This panel closes the side of a transfer cart beside its drive wheel and supports the deck's edge. Lengths are from the drive axle, heights from the floor.

It runs from the end plate's inner face, 787.5 mm toward the near end, to the middle of a cross beam 426.2 mm the other way, where the next skirt butts against it. Another beam is centred 426.2 mm on the near side. Both beams end at the panel's inner face, with undersides at 282.5 mm. The deck's underside is at 587.3 mm and its edge 11.3 mm outside that inner face. End plate and next skirt have their lower edges at 280 mm.

A lifting link, 25.4 mm thick, hangs 630 mm toward the near end. Its pivot is 63.6 mm behind the inner face at 445 mm, and its rounded end, of 42 mm radius, is centred 170 mm from the pivot. It must swing out to 30° above level. Bearing bolts at 266 mm need a spanner from the side. Two per cart, 120 a year.

I keep the lower edge at 280 mm. That covers the open ends of the beams, continues the line of its neighbours and leaves the bearing bolts within reach. The panel is 1213.7 x 307.3 mm, laser cut from 6.35 mm S235, and stands 5 mm inside the deck's edge, so the deck meets any wall first.

The link needs a slot. At 30 mm wide it leaves 2.3 mm on each side. Swung fully out, the link reaches about 534 mm where it passes the panel, so the slot ends at 545 mm. It is open at the bottom, because the hanging link reaches down to 233 mm and its tip crosses the panel's lower edge as it swings. The slot's upper corners have an 8 mm radius. Welds to deck, beams and end plate hold the panel, so it needs no folds.

The part in CadQuery (millimetres):

```python
"""Drive skirt. x runs along the cart from its middle, with the drive axle at -1200 and the near end toward -x; y is the height above the floor."""

import cadquery as cq

T6 = 6.35
T10 = 9.53
T13 = 12.7
SIDES = (-1, 1)  # left, right
LENGTH = 4000
HEIGHT = 600
LIP = 3
UNDER = HEIGHT - T13
END_IN = LENGTH / 2 - LIP - T10
CORNER_Z = 280
DRIVE_Y = -1200
BEAM_W = 152.4
WHEEL_BOX = 700
BEAM_Y = [DRIVE_Y + e * (WHEEL_BOX + BEAM_W) / 2 for e in SIDES]
LUG_Y = (-1830, 1700)
LINK_SLOT_W, LINK_SLOT_TOP = 30, 545  # in the skirt


def link_slot(x):
    """Open to a skirt's lower edge."""
    return (
        cq.Workplane("XY")
        .center(x, LINK_SLOT_TOP / 2)
        .rect(LINK_SLOT_W, LINK_SLOT_TOP)
        .extrude(T6)
        .edges("|Z")
        .fillet(8)
    )


skirt = (
    cq.Workplane("XY")
    .polyline([(-END_IN, CORNER_Z), (BEAM_Y[1], CORNER_Z), (BEAM_Y[1], UNDER), (-END_IN, UNDER)])
    .close()
    .extrude(T6)
    .cut(link_slot(LUG_Y[0]))
)

result = skirt
```
